- It closes the gear and motor case of a toy robot's claw from below.
- Datum: the arm's lift axis at the centre plane; x rearward, y right, z up, arm level, mm. The upper half meets it at z −2.5.
- Two 2 mm gear pins stand in it: (−26.8, 3.5), ending at z −10.4, and (−31.9, 12.7), ending at z −7.2. Gears start at z −0.5 and −4.0. The second gear's rim passes 2.2 from the first pin's axis.
- Motor: 25 × 20 × 15, axis at y 23.5 in the joint plane, front at x −22.3. Its nose is 6.1 across and 1.7 long, its tail 9.8 across and 2 long; the solder tags stand 1.5 out at the rear, 7.6 to the right of the axis. The worm on its shaft is 7 across and reaches forward to x −36.4.
- Arm: a 4 mm peg points down from z −7.4 at (−23.5, −18.7); up to 15 N sideways.
- Claw plate above: two 3 × 16 screws from below at (−45.3, 0) and (−23.5, −9); its threads start at z 5.7.
- Upper half: 1.9 mm dowels, 2.7 long, at (−40, −10.6), (−22, 36.6); 2.3 mm screws from above at (−32, −15.8), (−3.4, 37.6).
- 30,000 a year.

This half goes on last, over gears, motor and arm that already lie in the upper half. Everything in it must therefore slide on in one direction, which also suits a mould that opens along z. It is an ABS tray 9 mm deep with 1.35 mm walls.

The long screws settle the bosses. From a head at z −3.9 a 16 mm screw reaches z 12.1, and so has 6.4 mm of thread in the claw plate. The wells for the heads run almost to the joint and leave 1.4 mm under them.

The first gear pin has a tall boss with a hole 9.9 mm deep, relieved on the side where the other gear's rim passes. The second needs only 3.2 mm.

A lug 2.9 mm thick takes the arm's peg in a 4.15 mm hole. At 15 N that is about 1.3 MPa. Once the case is screwed up, the peg cannot leave. The grooves on the motor's housing have no function in the joint.

CAD program (CadQuery, mm):

```python
"""Gripper base."""

from math import atan2, cos, degrees, radians, sin, tan
import cadquery as cq

DRAFT, LEAST_DRAFT = 0.7, 0.55
PILOT = {3: 2.4, 2.6: 2.1, 2.3: 1.85}
CLEAR = {3: 3.2, 2.6: 2.8, 2.3: 2.5}
HEAD = {3: (5.7, 2.5), 2.6: (4.9, 2.15), 2.3: (4.4, 1.9)}
LEAD_IN = 0.3
MODULE, OUTPUT_MODULE = 0.5, 0.8
SHIFT = 0.4
BIG_TEETH, SMALL_TEETH = 32, 10
SECTOR_TEETH = 29
MOTOR_D, MOTOR_FLATS, MOTOR_LENGTH = 20, 15, 25
MOTOR_NOSE, MOTOR_TAIL = (6.1, 1.7), (9.8, 2)
TERMINAL = (7.6, 1.5)
DOWEL_HOLE = 2
PIN_D = 2
PIN_SPACING = MODULE * (BIG_TEETH + SMALL_TEETH) / 2
WORM_PITCH_D = 6
WORM_REACH = WORM_PITCH_D / 2 + MODULE * (BIG_TEETH / 2 - SHIFT)
WORM_OUT = 9.6
TIP_ROOM = MODULE * (BIG_TEETH / 2 + 1 - SHIFT) + 0.4  # what a 32-tooth wheel needs about its pin
BROWN_FACE = 1.5
GREY_START = 2
PIN_FOOT, SHORT_PIN_FOOT = -7.9, -4.7
MOTOR_ROOM = MOTOR_FLATS / 2 + 0.15
ARM_POST = (-23.5, 18.7)
ARM_HALF = 7.4
ARM_PEG_D = 4
GRIP_SEAM, GRIP_UNDER = -2.5, -11.5
SECTOR_PIVOT = (-40.5, OUTPUT_MODULE * SECTOR_TEETH / 2)
OUTPUT_BEARING, BROWN_BEARING = -30.4, 119
OUTPUT_REACH = OUTPUT_MODULE * ((SECTOR_TEETH + SMALL_TEETH) / 2 + SHIFT)
GRIP_OUTPUT = (SECTOR_PIVOT[0] + OUTPUT_REACH * cos(radians(OUTPUT_BEARING)), SECTOR_PIVOT[1] + OUTPUT_REACH * sin(radians(OUTPUT_BEARING)))
GRIP_BROWN = (GRIP_OUTPUT[0] + PIN_SPACING * cos(radians(BROWN_BEARING)), GRIP_OUTPUT[1] + PIN_SPACING * sin(radians(BROWN_BEARING)))
GRIP_MOTOR = (GRIP_BROWN[0] + WORM_OUT, GRIP_BROWN[1] + WORM_REACH)
GRIP_WALL = 1.35
GRIP_PLAN = [(-16.5, -13.3, 2), (-16.5, 23.5, 1.6), (-43, 23.5, 8), (-50, 6, 8), (-50, -13.3, 8)]
HOUSING = (-20, 4.3, 11.9, 35.7)
HOUSING_RIBS = (-17.6, 3, 5)
DECK_SCREWS = [(-45.3, 0), (ARM_POST[0], -9)]
EAR_SCREWS = [(-32, -15.8), (-3.4, 37.6)]
GRIP_DOWELS = [(-40, -10.6), (-22, 36.6)]

ALONG_X = "YZ"  # sketch in (y, z), drawn along x


def polar(r, angle, about=(0, 0)):
    return about[0] + r * cos(radians(angle)), about[1] + r * sin(radians(angle))


def bearing(a, b):
    return degrees(atan2(b[1] - a[1], b[0] - a[0]))


def box(x0, x1, y0, y1):
    return [(x0, y0), (x1, y0), (x1, y1), (x0, y1)]


def strip(a, b, width):
    """The corners of a bar from a to b."""
    way, r = bearing(a, b), width / 2
    return [polar(r, way + turn, end) for end, turn in ((a, 90), (a, -90), (b, -90), (b, 90))]


def outline(corners, inset=0.0, z=0.0, on="XY"):
    """A closed wire through corners (x, y) or (x, y, radius), moved in by inset."""
    points = [cq.Vector(c[0], c[1], 0) for c in corners]
    hand = 1 if sum(a.cross(b).z for a, b in zip(points, points[1:] + points[:1])) > 0 else -1
    turns = []
    for k, c in enumerate(corners):
        come = (points[k] - points[k - 1]).normalized()
        go = (points[(k + 1) % len(points)] - points[k]).normalized()
        turn = atan2(come.cross(go).z, come.dot(go)) * hand
        along = come + go
        inward = cq.Vector(-along.y, along.x, 0).normalized() * hand
        corner = points[k] + inward * (inset / cos(turn / 2))
        r = max(c[2] - inset * (1 if turn > 0 else -1), 0.05) if len(c) > 2 and c[2] else 0
        leg, bulge = r * tan(abs(turn) / 2), r * (1 / cos(turn / 2) - 1) * (1 if turn > 0 else -1)
        turns.append((corner - come * leg, corner + inward * bulge, corner + go * leg, r))
    wire = cq.Workplane(on).workplane(offset=z).moveTo(turns[0][0].x, turns[0][0].y)
    for k, (start, middle, end, r) in enumerate(turns):
        if r:
            wire = wire.threePointArc((middle.x, middle.y), (end.x, end.y))
        if k + 1 < len(turns):
            following = turns[k + 1][0]
            if (following - end).Length > 1e-6:
                wire = wire.lineTo(following.x, following.y)
    return wire.close()


def lofted(sketches):
    return cq.Workplane(obj=cq.Solid.makeLoft([s.val() for s in sketches], True))


def prism(corners, z0, z1, draft=DRAFT, inset=0.0, on="XY"):
    """An outline drawn from z0 to z1, narrowing toward z1 by the draft."""
    start = outline(corners, inset, z0, on)
    if not draft:
        return start.extrude(z1 - z0)
    return lofted([start, outline(corners, inset + abs(z1 - z0) * tan(radians(draft)), z1, on)])


def pin(at, d, z0, z1, draft=DRAFT):
    """A round boss or hole from z0 to z1, narrowing toward z1 by the draft."""
    length = abs(z1 - z0)
    end_r = d / 2 - length * tan(radians(draft))
    return cq.Workplane(obj=cq.Solid.makeCone(d / 2, end_r, length, cq.Vector(at[0], at[1], z0), cq.Vector(0, 0, z1 - z0)))


def rod(at, d, x0, x1):
    """A cylinder along x, about (y, z)."""
    return cq.Workplane(ALONG_X).workplane(offset=x0).moveTo(*at).circle(d / 2).extrude(x1 - x0)


def hole(at, d, z0, z1, draft=0.0):
    """A hole with a lead-in at its mouth z0."""
    way = 1 if z1 > z0 else -1
    profile = [(0, z0), (d / 2 + LEAD_IN, z0), (d / 2, z0 + way * LEAD_IN), (d / 2 - abs(z1 - z0) * tan(radians(draft)), z1), (0, z1)]
    return cq.Workplane("XZ").polyline(profile).close().revolve(360, (0, 0, 0), (0, 1, 0)).translate((at[0], at[1], 0))


def pilot(at, d, z0, z1):
    """A deep, drafted hole for a screw of diameter d."""
    return hole(at, PILOT[d] + 0.05, z0, z1, LEAST_DRAFT)


def lug(at, toward, d, z0, z1):
    """A screw boss outside a wall, tied to it."""
    wall = polar(d / 2 + 0.4, toward, at)
    return pin(at, d, z0, z1).union(prism(strip(at, wall, d - 1), z0, z1))


POST_PLAN = (ARM_POST[0], -ARM_POST[1])


def vault(y0, y1, top, r, inset=0.0, lean=1.2):
    """A rounded section of the motor housing, from the seam to top."""
    slope = abs(top - GRIP_SEAM) * tan(radians(lean))
    foot = GRIP_SEAM + inset
    return [(y0, foot), (y1, foot), (y1 - slope, top, r[1]), (y0 + slope, top, r[0])]


def neck(top, inset=0.0):
    x0, _, _, y1 = HOUSING
    rows = ((x0 + 1 + inset, y1 - 0.4, top + 0.2, 6.6), (x0 - 4.6, y1 - 0.6, top + 0.2, 6.4), (-40.5, 29.2, top + 2.8, 5))
    form = lofted([outline(vault(15, y, z, (0, r), inset), inset, x, ALONG_X) for x, y, z, r in rows])
    return form.intersect(prism(box(-39.7, 0, 0, 40), GRIP_SEAM, top - 1, 3, inset))


DECK_SCREW_SEAT = -3.9

x0, x1, y0, y1 = HOUSING
floor = GRIP_UNDER + GRIP_WALL
corners = (3, 5)

# Ribbed motor housing
barrel = prism(vault(y0, y1, GRIP_UNDER, corners), x0 - 1, x1 + 1, 0, on=ALONG_X).intersect(
    prism(box(x0, x1, 0, 40), GRIP_SEAM, GRIP_UNDER, 1)
)
# The base's grooves begin beyond the motor's edge, and leave 1.1 of wall
core = prism(vault(y0 - 0.9, y1, GRIP_UNDER, corners, 0.9), x0 - 1, x1 + 1, 0, 0.9, ALONG_X)
first, pitch, count = HOUSING_RIBS
for k in range(count):
    x = first + k * pitch
    groove = prism(box(x - 0.55, x + 0.55, y1 - 3.6, 40), GRIP_SEAM, GRIP_UNDER - 1, -LEAST_DRAFT)
    barrel = barrel.cut(groove.cut(core))

# Room inside the gear case, neck and housing
inner = vault(y0 + GRIP_WALL, y1 - 2, GRIP_UNDER + GRIP_WALL, (2, 5))
barrel_room = prism(inner, x0, x1, 0, on=ALONG_X).intersect(
    prism(box(x0 + GRIP_WALL, x1 - GRIP_WALL, 0, 40), GRIP_SEAM, GRIP_UNDER)
)
room = prism(GRIP_PLAN, GRIP_SEAM, floor, inset=GRIP_WALL).union(neck(GRIP_UNDER, GRIP_WALL)).union(barrel_room)

base = prism(GRIP_PLAN, GRIP_SEAM, GRIP_UNDER).union(neck(GRIP_UNDER)).union(barrel).cut(room)

# Walls that hold the motor
x, y = GRIP_MOTOR
front_wall = prism(box(x - 1.45, x - 0.12, y - 5.5, y + 11.2), floor - 0.2, GRIP_SEAM, LEAST_DRAFT).intersect(neck(GRIP_UNDER, 0.4))
cradle = prism(box(x + 14, x + 15.2, y0 + 0.5, y1 - 1), GRIP_UNDER, GRIP_SEAM, LEAST_DRAFT).intersect(
    prism(vault(y0, y1, GRIP_UNDER, corners, 1), x0, x1, 0, 1, ALONG_X)
)
base = base.union(front_wall).union(cradle)

# Bosses for dowels and screws
base = base.union(pin(GRIP_DOWELS[0], 4, GRIP_SEAM, floor, -DRAFT))
base = base.union(lug(GRIP_DOWELS[1], -90, 4, GRIP_SEAM, GRIP_SEAM - 4))
for at in DECK_SCREWS:
    base = base.union(pin(at, 8.4, floor, GRIP_SEAM, LEAST_DRAFT))
for at, toward in zip(EAR_SCREWS, (90, -90)):
    base = base.union(lug(at, toward, 5.2, GRIP_SEAM, GRIP_UNDER + 1))

# The lug that takes a peg of the arm link
x, y = POST_PLAN
ear = [(x - 4.6, -11.5), (x - 4.6, y - 4.7, 4.5), (x + 4.6, y - 4.7, 4.5), (x + 4.6, -11.5)]
base = base.union(prism(ear, -ARM_HALF - 0.1, -ARM_HALF - 3))

# Bosses with blind holes for the gear pins; the output's is relieved for the brown gear that passes it
brown_top = GRIP_SEAM - BROWN_FACE - 0.1
base = base.union(pin(GRIP_BROWN, PIN_D + 2.3, brown_top, floor, -DRAFT))
base = base.cut(hole(GRIP_BROWN, PIN_D + 0.02, brown_top, GRIP_SEAM + SHORT_PIN_FOOT - 0.1))
output_top = GRIP_SEAM + GREY_START - 0.1
relief = pin(GRIP_BROWN, 2 * TIP_ROOM, GRIP_SEAM - BROWN_FACE - 0.5, output_top, -DRAFT)
base = base.union(pin(GRIP_OUTPUT, PIN_D + 2.3, output_top, floor, -DRAFT).cut(relief))
base = base.cut(hole(GRIP_OUTPUT, PIN_D + 0.02, output_top, GRIP_SEAM + PIN_FOOT - 0.1))

# The room of the motor, with its flats parallel to the seam
x, y = GRIP_MOTOR
axis, tail = (y, GRIP_SEAM), x + MOTOR_LENGTH
can = rod(axis, MOTOR_D + 0.2, x - 0.1, tail + 0.1).intersect(
    prism(box(x - 1, x + 30, y - 12, y + 12), GRIP_SEAM - MOTOR_ROOM, GRIP_SEAM + MOTOR_ROOM, 0)
)
base = base.cut(can)
base = base.cut(rod(axis, MOTOR_NOSE[0] + 0.1, x - 3, x))
base = base.cut(rod(axis, MOTOR_TAIL[0] + 0.2, tail, tail + MOTOR_TAIL[1] + 0.2))

# The notch behind the motor's solder tags
tag = y + TERMINAL[0]
base = base.cut(prism(box(tail - 0.2, tail + 6, tag - 2.1, tag + 2.1), GRIP_SEAM, GRIP_SEAM - 2, 0))

# Holes for screws, arm peg and dowels
for at in DECK_SCREWS:
    base = base.cut(pin(at, HEAD[3][0] + 0.5, GRIP_UNDER, DECK_SCREW_SEAT, LEAST_DRAFT))
base = base.cut(
    cq.Workplane("XY").workplane(offset=DECK_SCREW_SEAT).pushPoints(DECK_SCREWS).circle(CLEAR[3] / 2).extrude(GRIP_SEAM - DECK_SCREW_SEAT)
)
for at in EAR_SCREWS:
    base = base.cut(pilot(at, 2.3, GRIP_SEAM, GRIP_UNDER + 2.2))
base = base.cut(hole(POST_PLAN, ARM_PEG_D + 0.15, -ARM_HALF - 0.1, -ARM_HALF - 3))
for at in GRIP_DOWELS:
    base = base.cut(hole(at, DOWEL_HOLE, GRIP_SEAM, GRIP_SEAM - 3))

result = base
```
